When the pressure gauge on our gas tank is changed, a small valve in its stem has to shut by itself. This is the moving part. The gauge's spigot pushes it open, a spring pushes it shut.

Distances run back from the end of the spigot with the gauge screwed home. The seat reaches from 6 to 16 mm. Its hexagonal passage, 4.05 mm across flats, widens at the rear into a 60° cone, whose 7 mm mouth lies at 16 mm. Seal in that cone with an O-ring 4 × 1 mm. The spring, 6 mm outside with 0.6 mm wire, bears at 20.5 mm with about 7 N, in a 6.8 mm chamber. The seat is screwed in last, over the valve and its spring; its hexagon is meant for a 4 mm key.

The spigot's end has a 3 mm gas bore in its middle, which must stay open. Its G1/4 thread has a pitch of 1.337 mm and 9.5 mm of engagement, and the valve must be shut well before that is used up. Dry gas, 0.4 bar gauge; 2,000 pieces a year.

The length sets when the valve shuts. From the spring's face the nose reaches 20.5 mm forward to the spigot, which holds the O-ring 2.7 mm off its cone. As the gauge is unscrewed, the ring seats after 2.7 / 1.337 = two turns, with 6.8 mm of thread still engaged.

The nose is 3.6 mm thick. The hexagon's flats guide it with about 0.2 mm of play on each side, and the gas passes in the corners. A round end would cover the gauge's 3 mm bore, so the last 3 mm is milled to 2 mm across two flats, which leaves the bore open on both sides.

The nose also stands where the seat's key must go. Even with the spring pressed solid, from 13 to 6 mm, the nose goes back only 7 mm, and the key enters the hexagon by 1 mm: too little to tighten the seat. So the seat's designer is asked for a slot 1.5 mm wide and 1 mm deep across its 11 mm head, for a forked driver. With the gauge off, the nose stands 6 + 2.7 = 8.7 mm out of the head. The driver's 5 mm bore, 10 mm deep from the fork's tips, goes over it with the tips 1 mm down in the slot.

Behind the nose, a groove 4 mm in diameter and 1 mm wide holds the O-ring between a 4.6 mm lip and a 6 mm collar. The spring pushes on the collar, and a 4.5 mm tail centres it from inside. Brass C360 turns cleanly at these small sizes and does not rust.

CAD program (OpenSCAD, mm):

```openscad
// Valve poppet. z = 0 bears on the spring; its O-ring shuts in the seat's cone

$fn = 96;
eps = 0.01;

GAUGE_SEAT = 35;
GAUGE_SPIGOT = 13;
POPPET = 1.5;  // height of its spring face in the product, from the same datum as GAUGE_SEAT; here it is z = 0
POPPET_NOSE = 3.6;
POPPET_FLATS = [2, 3];  // the flats leave the gauge's bore open
POPPET_RING = [4, 1];
POPPET_RING_H = 2.5;

top = GAUGE_SEAT - GAUGE_SPIGOT - POPPET;
across = POPPET_FLATS[0];
length = POPPET_FLATS[1];

// A turned piece: from z = start, [diameter, to z] for each step; both ends chamfered.
module stepped(start, steps, edge = 0.5) {
    last = len(steps) - 1;
    r0 = steps[0][0] / 2;
    r1 = steps[last][0] / 2;
    end = steps[last][1];
    shoulders = [
        for (i = [0 : 1 : last - 1])
            each [[steps[i][0] / 2, steps[i][1]], [steps[i + 1][0] / 2, steps[i][1]]]
    ];
    rotate_extrude()
        polygon([
            [0, start],
            [r0 - edge, start],
            [r0, start + edge],
            each shoulders,
            [r1, end - edge],
            [r1 - edge, end],
            [0, end]
        ]);
}

difference() {
    stepped(-4, [
        [4.5, 0],
        [6, POPPET_RING_H - POPPET_RING[1] / 2],
        [POPPET_RING[0], POPPET_RING_H + POPPET_RING[1] / 2],
        [4.6, 3.5],
        [POPPET_NOSE, top]
    ], edge = 0.2);
    for (side = [0, 1])
        mirror([0, side, 0])
            translate([-3, across / 2, top - length])
                cube([6, 3 - across / 2, length + eps]);
}
```
